- The elastic part of a force sensor between a robot's wrist and its tool. Eight strain gauges, 2.5 × 2 mm, are glued to it.
- Datum: the housing's floor, in a 78 mm bore. It bears outside 30 mm radius and has eight M3 threads on a 70 mm circle, every 45° from 0°.
- Tool flange, from below: a 34 mm face level with the floor, with an 11.96 mm pilot 3 mm high. Six M4 threads on a 23 mm circle, every 60° from 0°. Two 4 mm dowels on a 27 mm circle at 90° and 270°, 6 mm high.
- Above: a circuit board on four spacers, 5 mm high with 6 mm M3 studs, on a 66 mm circle, every 90° from 22.5°. Screw heads must stay low, clear of the pins under the board.
- Measures 100 N and 10 Nm; survives 74 Nm in a stop, about any axis.
- 5,000 a year.

The gauges need a place that strains clearly at 10 Nm yet survives 74 Nm. I turn a 77.9 mm disc, 7 mm thick, from 7075-T6, chosen for its high yield. Four milled windows leave a hub, a rim and four spokes, 5 mm wide and 12 mm long.

In bending, two spokes carry most of the moment at 23 mm radius. At 74 Nm each takes 1.6 kN; over 6 mm to its root this makes 236 MPa, about half of yield. At 10 Nm a gauge centred at 20 mm radius sees some 16 MPa, or 225 microstrain, plenty for silicon gauges. Window corners of 2 mm radius ease the roots.

The rim takes the eight M3 screws and the tapped holes for the spacers. The hub's six M4 heads sink 2 mm, which leaves 3 mm under the board for its pins.

The 12 mm bore centres the flange. The dowels therefore sit in radial slots, 4.02 by 4.42 mm, which carry torque without fighting the pilot.

The part in CadQuery (millimetres):

```python
"""Sensor flexure."""

import math
import cadquery as cq

CLEAR = {2: 2.4, 3: 3.4, 4: 4.5, 5: 5.5, 8: 8.5}
LEAD_IN = 0.5
TOOL_PILOT = 12
FLEXURE_D, FLEXURE_THICK, WINDOW_R, WINDOW_WIDE, WINDOW_CORNER = 78, 7, 23, 12, 2
SPOKE_WIDE = 5
RIM_CIRCLE, RIM_ANGLES, HUB_CIRCLE, HUB_ANGLES = 70, range(0, 360, 45), 23, range(0, 360, 60)
HUB_SINK = (7.5, 2)
HUB_DOWEL = 4
HUB_DOWEL_CIRCLE = 27
HUB_DOWEL_ANGLES = (90, 270)
HUB_SLOT_WIDE, HUB_SLOT = HUB_DOWEL + 0.02, 0.4  # the pilot centres the flange, so the dowels slip into radial slots, so much longer than wide
TOOL_POSTS = 33
TOOL_POST_ANGLES = (22.5, 112.5, 202.5, 292.5)


def polar(radius, degrees):
    return (radius * math.cos(math.radians(degrees)), radius * math.sin(math.radians(degrees)))


def circle_of(diameter, angles):
    return [polar(diameter / 2, a) for a in angles]


rim = FLEXURE_D / 2 - 0.05
flexure = (
    cq.Workplane("XY")
    .circle(rim)
    .circle(TOOL_PILOT / 2)
    .extrude(FLEXURE_THICK)
    .faces(">Z").edges().chamfer(0.3)
    .faces("<Z").edges(cq.selectors.RadiusNthSelector(0)).chamfer(LEAD_IN)
    .faces("<Z").edges(cq.selectors.RadiusNthSelector(-1)).chamfer(0.8)
)

# four windows leave four spokes
windows = (
    cq.Workplane("XY")
    .circle(WINDOW_R + WINDOW_WIDE / 2)
    .circle(WINDOW_R - WINDOW_WIDE / 2)
    .extrude(FLEXURE_THICK)
    .cut(cq.Workplane("XY").rect(FLEXURE_D, SPOKE_WIDE).extrude(FLEXURE_THICK))
    .cut(cq.Workplane("XY").rect(SPOKE_WIDE, FLEXURE_D).extrude(FLEXURE_THICK))
    .edges("|Z")
    .fillet(WINDOW_CORNER)
)

flexure = (
    flexure.cut(windows)
    .faces(">Z")
    .workplane(origin=(0, 0, FLEXURE_THICK))
    .pushPoints(circle_of(RIM_CIRCLE, RIM_ANGLES))
    .hole(CLEAR[3])
    .pushPoints(circle_of(HUB_CIRCLE, HUB_ANGLES))
    .cboreHole(CLEAR[4], *HUB_SINK)
    .pushPoints(circle_of(2 * TOOL_POSTS, TOOL_POST_ANGLES))
    .hole(3)
    .pushPoints(circle_of(HUB_DOWEL_CIRCLE, HUB_DOWEL_ANGLES))
    .slot2D(HUB_SLOT + HUB_SLOT_WIDE, HUB_SLOT_WIDE, HUB_DOWEL_ANGLES[0])
    .cutThruAll()
)

result = flexure
```
